- Closes one end of a film-stretching roller and carries its shaft journal; two per roller, two rollers per machine.
- Datum: the end face of the roller's steel tube, 60 mm outside, 54 mm bore, 532 mm long.
- Journal: 22.046 to 22.060 mm across, pressed in. It reaches 16 mm into the tube, and its 24 mm collar must stop 3 mm outside the datum.
- Both journals of a roller must run in line, at up to 420 rpm.
- Loads: torque up to 16 N m, and half of a 0.9 kN film pull across the roller.
- A bearing housing stands 10 mm outside the datum.
- Indoors, film dust.
- 1,200 a year.

Alignment is the hard part: two bores over half a metre apart must share one axis, and welding pulls them out of line. So I turn the plug, weld it into the tube, and only then ream both 22 mm bores in line, to +0.014 mm. A plug turned to the finished 22 mm would leave the reamer nothing to cut, and the bores would stay as the weld has pulled them. So the program draws the bore as it is turned, at 21.5 mm, which leaves 0.25 mm a side for the reaming.

The plug is S355, turned from 62 mm bar. A spigot of 53.8 mm reaches 12 mm into the tube and centres it. A 3 mm flange, as wide as the tube, covers the end, takes the weld and gives the journal's collar its stop.

The bore is 15 mm long. At the loosest fit, 0.032 mm, the pressure is about 127 MPa, and at a friction of 0.12 it holds some 170 N m, ten times what the film asks. No key or pin is needed. A small chamfer at the mouth starts the journal straight.

The model, in CadQuery:

```python
"""Roller plug."""

import cadquery as cq

STRETCH_TUBE = (60, 3)


def turned(points):
    """Revolves (diameter, z) corners about z."""
    return (
        cq.Workplane("XZ")
        .polyline([(diameter / 2, z) for diameter, z in points])
        .close()
        .revolve(360, (0, 0, 0), (0, 1, 0))
    )


d, wall = STRETCH_TUBE
bore = 21.5  # as turned; reamed in line to 22 after welding, which leaves 0.5 of the mouth's chamfer

result = turned([
    (bore, -12),
    (d - 2 * wall - 2, -12),
    (d - 2 * wall - 0.2, -11),
    (d - 2 * wall - 0.2, 0),
    (d, 0),
    (d, 3),
    (23, 3),
    (bore, 2.25),
])
```
